Four uprights a year, please, for the corners of a rover's welded aluminium frame. Each stands between the ends of a lower and an upper rail, both 20 mm square, with 96 mm between their facing sides. Its two outer faces must be flush with the rails.

Panels screw to both of these faces with M3 screws on the centreline. Heights are from the post's middle: 0 and ±34 mm on the face toward the front or rear end, ±20 mm on the face toward the side. There is no access for nuts.

A wheel striking a rock racks the frame lengthwise with 490 N, shared by the four posts. It would help the spares box if one piece fitted all four corners.

Flush faces on 20 mm rails point to the same outside size, so this is 20 × 20 × 3 mm 6061-T6 tube, sawn to 96 mm and welded at both ends.

Racking is light work for it. A quarter of 490 N acting over half the height gives 122 × 48 = 5.9 N m, or about 6 MPa. The wall is set by the screws: 3 mm gives M3 six turns of thread without nuts or inserts.

One face has three tapped holes and the face next to it has two. Both rows are symmetrical about mid-height. Turning the post end for end therefore changes a left-hand corner into a right-hand one, and a single piece serves all four.

CAD program (build123d, mm):

```python
"""Corner post, drawn lying down: x runs along it from its middle, +z is the face toward the front or rear end, +y the face toward the side."""

from build123d import *

BASE = (Align.CENTER, Align.CENTER, Align.MIN)
HANG = (Align.CENTER, Align.CENTER, Align.MAX)
TUBE, TUBE_WALL, TUBE_R = 20, 3, 0.5
FRAME_LOW = 142
FRAME_TOP = 278
FRAME_H = FRAME_TOP - FRAME_LOW
POST_H = FRAME_H - 2 * TUBE
END_SCREWS, SIDE_SCREWS = (-34, 0, 34), (-20, 20)  # up the corner posts


def tube_section(plane, width, height, wall):
    with BuildSketch(plane) as section:
        RectangleRounded(width, height, TUBE_R)
        Rectangle(width - 2 * wall, height - 2 * wall, mode=Mode.SUBTRACT)
    return section.sketch


with BuildPart() as post:
    extrude(tube_section(Plane.YZ, TUBE, TUBE, TUBE_WALL), POST_H / 2, both=True)
    with Locations(*[(x, 0, TUBE / 2) for x in END_SCREWS]):
        Cylinder(1.5, TUBE / 2, align=HANG, mode=Mode.SUBTRACT)  # M3
    with Locations(*[Location((x, TUBE / 2, 0), (90, 0, 0)) for x in SIDE_SCREWS]):
        Cylinder(1.5, TUBE / 2, align=BASE, mode=Mode.SUBTRACT)  # M3

result = post.part
```
